- Lifts one corner of a quadcopter: 8.9 N at 7,400 rpm, turning anticlockwise seen from above, for about 0.14 N m. Motor peak: 0.17 N m.
- Datum: the top of the shaft's 9.5 mm flange, on which the hub stands.
- From 0 to 2.4 mm the shaft has a 7 mm collar with two flats 5.5 mm apart. Above it a 4.99 mm stud rises to 10.9 mm.
- An M3 screw with a 7 mm spring washer is tightened down onto the stud's end, and should nip the hub by 0.1 mm.
- The nearest fixed part at blade height is 140 mm from the axis.
- It may break when it strikes the ground, and is changed by students.
- The two clockwise rotors carry its mirror image, in the same orange and on the same shaft.
- There is no balancing machine.
- Needed: 2,000 a year.

At 254 mm across, the blades clear the nearest part by 13 mm. The lift draws air through that disc at √(8.9 / (2 × 1.2 × 0.0507)) = 8.6 m/s. A pitch of about 114 mm over the outer blade advances 14 m/s at 7,400 rpm, so the blades still meet the air at a lifting angle. Their chord peaks at 27 mm, and the thickness grows from 1 mm at the tip to 4.7 mm beside the hub, where the bending is greatest.

Twisted blades at this volume call for moulding. Glass-filled nylon keeps them stiff, and the hub has 1° of draft each way from the blade plane.

The hub is 11 mm high, 0.1 mm more than the stud, which gives the nip. Its 5 mm bore is reamed so that it runs true. A socket with flats, 2.6 mm deep and 0.15 mm loose, takes the drive: 0.17 N m over a 2.9 mm lever is 59 N a flat, about 13 MPa on average. It is balanced by scraping the heavier blade.

The clockwise propeller fits the same shaft, where it would push down and tip the craft over at take-off. Plain blades would not show their hand, so the upper face of both says "CCW" in letters 4 mm high and raised 0.3 mm, between 25 and 40 mm from the axis. The letters rise straight up from the blade plane, the way the mould opens, and being the same on both blades they don't upset the balance. Mirrored letters would mislead, so the clockwise propeller's designer is asked for "CW" that reads the right way round, in the same size and place. The letters can't stop a wrong fitting: the students' instructions must say that this propeller goes on the front right and rear left motors.

CAD program (FreeCAD, mm):

```python
"""Propeller CCW. Blades along x, about the middle plane z = 0. The brief's datum, the top of the shaft's flange, is at z = -6. It is balanced on its reamed bore, by scraping the heavier blade."""

import math
import FreeCAD as App
import Part
from FreeCAD import Vector

LEAD_IN = 0.3
COLLAR_D = 7
COLLAR_FLATS = 5.5
HUB_D, HUB_BELOW, HUB_ABOVE, HUB_EDGE, DRAFT = 10, 6, 5, 0.6, 1
HUB_BORE, HUB_PLAY, HUB_SOCKET = 5, 0.15, 2.6  # the reamed bore of 10 inch propellers, and the socket for the collar
BLADE_EDGE, BLADE_CAMBER = 0.8, 0.035
BLADE = (  # radius, leading edge, trailing edge, rise across the chord, thickness
    (3.4, 3, -3, 2, 6), (6, 4, -3.1, 2.9, 4.7), (9, 5.6, -2.9, 4, 3.9), (15, 8.2, -2.2, 5.6, 3.3), (22, 10, -2.6, 6.8, 2.9),
    (30, 11, -5, 7.4, 2.6), (40, 12, -9, 7.6, 2.3), (50, 12.6, -12, 7.6, 2.1), (60, 13, -13.5, 7.5, 2),
    (72, 13, -13.8, 6.8, 1.8), (85, 12.6, -13.3, 5.5, 1.6), (100, 11, -12, 4.2, 1.4), (112, 8.6, -9.7, 3, 1.2),
    (120, 6.2, -7.4, 2.1, 1.1), (124.5, 4.1, -5.2, 1.3, 1), (127, 1.4, -2.5, 0.6, 1))
LETTER_C = ((1, 0), (3.2, 0), (3.2, 0.9), (1.3, 0.9), (0.9, 1.3), (0.9, 2.7), (1.3, 3.1), (3.2, 3.1), (3.2, 4), (1, 4), (0, 3), (0, 1))
LETTER_W = ((0, 4), (1, 0), (1.9, 0), (2.5, 2.29), (3.1, 0), (4, 0), (5, 4), (4.1, 4), (3.54, 1.76), (2.95, 4), (2.05, 4), (1.46, 1.76), (0.9, 4))
MARK = ((26, LETTER_C), (30.2, LETTER_C), (34.4, LETTER_W))  # the propeller's hand, read outward along each blade
MARK_FOOT, MARK_RELIEF = 1, 0.3


def camber_line(row, share):
    """The point (y, z) of a blade section's middle line, at that share of the chord behind the leading edge."""
    _, lead, trail, rise, _ = row
    return lead + (trail - lead) * share, rise * (0.5 - share) + 4 * BLADE_CAMBER * (lead - trail) * share * (1 - share)


def spline(points):
    curve = Part.BSplineCurve()
    curve.interpolate(points)
    return curve.toShape()


def blade_section(row):
    shares = (0, 0.06, 0.16, 0.33, 0.55, 0.78, 1)
    middle = [camber_line(row, s) for s in shares]
    halves = [(BLADE_EDGE + (row[4] - BLADE_EDGE) * 2.6 * math.sqrt(s) * (1 - s)) / 2 for s in shares]
    back, face = ([Vector(row[0], y, z + side * h) for (y, z), h in zip(middle, halves)] for side in (1, -1))
    return Part.Wire([
        spline(back),
        Part.LineSegment(back[-1], face[-1]).toShape(),
        spline(face[::-1]),
        Part.LineSegment(face[0], back[0]).toShape()])


def letter_prism(x, letter):
    points = [Vector(x + px, MARK_FOOT + py, -HUB_BELOW) for px, py in letter]
    return Part.Face(Part.makePolygon(points + points[:1])).extrude(Vector(0, 0, HUB_BELOW + HUB_ABOVE))


slope, socket = math.tan(math.radians(DRAFT)), (COLLAR_D + HUB_PLAY) / 2
blade = Part.makeLoft([blade_section(row) for row in BLADE], True, False, False, 8)

# letters cut from a raised copy of the blade, so that they follow its upper face
raised = blade.translated(Vector(0, 0, MARK_RELIEF))
mark = []
for x, letter in MARK:
    mark += letter_prism(x, letter).common(raised).Solids

hub = Part.makeCone(HUB_D / 2 - HUB_BELOW * slope, HUB_D / 2, HUB_BELOW, Vector(0, 0, -HUB_BELOW))
hub = hub.fuse(Part.makeCone(HUB_D / 2, HUB_D / 2 - HUB_ABOVE * slope, HUB_ABOVE)).removeSplitter()
hub = hub.makeFillet(HUB_EDGE, [e for e in hub.Edges if e.CenterOfMass.z > HUB_ABOVE - 0.01])

center, axis = Vector(0, 0, 0), Vector(0, 0, 1)
propeller = hub.multiFuse([blade, blade.rotated(center, axis, 180)]).removeSplitter()
propeller = propeller.multiFuse(mark + [m.rotated(center, axis, 180) for m in mark]).removeSplitter()

# socket for the shaft's collar
flat = (COLLAR_FLATS + HUB_PLAY) / 2
end = math.sqrt(socket ** 2 - flat ** 2)
a, b = Vector(end, -flat, -HUB_BELOW), Vector(end, flat, -HUB_BELOW)
c, d = Vector(-end, flat, -HUB_BELOW), Vector(-end, -flat, -HUB_BELOW)
outline = Part.Wire([
    Part.Arc(a, Vector(socket, 0, -HUB_BELOW), b).toShape(),
    Part.LineSegment(b, c).toShape(),
    Part.Arc(c, Vector(-socket, 0, -HUB_BELOW), d).toShape(),
    Part.LineSegment(d, a).toShape()])
propeller = propeller.cut(Part.Face(outline).extrude(Vector(0, 0, HUB_SOCKET))).removeSplitter()
rim = [e for e in propeller.Edges
       if all(abs(v.Z + HUB_BELOW) < 0.01 and math.hypot(v.X, v.Y) < socket + 0.01 for v in e.Vertexes)]
propeller = propeller.makeChamfer(LEAD_IN, rim)
propeller = propeller.cut(Part.makeCylinder(HUB_BORE / 2, HUB_BELOW + HUB_ABOVE + 2, Vector(0, 0, -HUB_BELOW - 1)))

result = propeller
Part.show(result)
```
